We need 150 small gears a year. Each drives the sliding deck of a laboratory machine from a stepper motor, through a stainless steel rack. Heights count from the motor's face, along its upright shaft.
- Shaft: 6.35 mm, ending at 20 mm. A flat 2.6 mm from the axis starts at 5 mm. The motor's pilot rises to 1.6 mm.
- Rack: module 0.8, 20° pressure angle, pitch line 7.2 mm from the axis, teeth from 13 to 21 mm. The deck's underside is at 21 mm.
- The motor goes in from below with the gear already on it, through an 18 mm hole.
- The motor gives at most 1 N·m, in both directions. The deck must stop repeatably, so the gear may not slip on its shaft. Play in the mesh should stay below 0.1 mm.
- It runs dry at 15 to 35 °C.

A pitch radius of 7.2 mm at module 0.8 gives 18 teeth, just above the 17 at which a 20° tooth starts to be undercut. The outside is 16 mm, which passes the 18 mm hole with 1 mm all round.

Brass C360 turns and hobs easily and runs well against stainless steel. At the teeth the motor gives 1 N·m / 7.2 mm = 139 N. Over the 7 mm that mesh, root stress is 139 / (7 x 0.8 x 0.31), about 80 MPa, well within what this brass bears.

The teeth are 8 mm long and end 1 mm below the deck. Under them is a hub 12 mm across and 10 mm high. It is smaller than the 12.4 mm root circle, so the hob runs out freely. An M3 set screw through the hub presses on the shaft's flat.

The bore is 6.37 mm, for a close fit. Each tooth is 0.03 mm thinner than nominal, which leaves a little backlash.

The part in build123d (millimetres):

```python
"""Pinion. z = 0 is the lower end of the hub, 2 mm above the motor's face."""

from math import acos, cos, pi, radians, sin, tan
from build123d import *

MODULE = 0.8
PINION_TEETH = 18
BACKLASH = 0.03
GEAR_FACE = 8
PINION_R = MODULE * PINION_TEETH / 2
HUB_D = 12
HUB_H = 10
SHAFT_D = 6.35
PINION_BORE = SHAFT_D + 0.02
RIGHT = (1, 0, 0)
ON = (Align.CENTER, Align.CENTER, Align.MIN)
CUT = Mode.SUBTRACT


def facing(way, point):
    return Plane(point, z_dir=way).location


def holes(places, d, top, bottom):
    """Cuts a round hole at each place, between two heights on its axis."""
    with Locations(*places), Locations((0, 0, bottom)):
        Cylinder(d / 2, top - bottom, align=ON, mode=CUT)


FLANK = radians(20)
TOOTH = pi * MODULE / 2 - BACKLASH

base, tip, root = PINION_R * cos(FLANK), PINION_R + MODULE, PINION_R - 1.25 * MODULE

def flank(r, side):
    roll = acos(base / max(r, base))
    angle = side * (TOOTH / 2 / PINION_R + tan(FLANK) - FLANK - tan(roll) + roll)
    return r * cos(angle), r * sin(angle)
radii = [base + (tip - base) * k / 4 for k in range(5)]
with BuildPart() as part:
    Cylinder(HUB_D / 2, HUB_H, align=ON)
    with BuildSketch(Plane.XY.offset(HUB_H)):
        with BuildSketch(mode=Mode.PRIVATE) as tooth:
            with BuildLine():
                for side in (-1, 1):
                    Spline(*[flank(r, side) for r in radii])
                ThreePointArc(flank(tip, -1), (tip, 0), flank(tip, 1))
                Polyline(flank(base, -1), flank(root - 1, -1), flank(root - 1, 1), flank(base, 1))
            make_face()
        Circle(root)
        with PolarLocations(0, PINION_TEETH):
            add(tooth.sketch)
    extrude(amount=GEAR_FACE)
    holes([(0, 0)], PINION_BORE, HUB_H + GEAR_FACE, 0)
    holes([facing(RIGHT, (0, 0, HUB_H / 2))], 3, HUB_D, 0)  # set screw on the shaft's flat

result = part.part
```
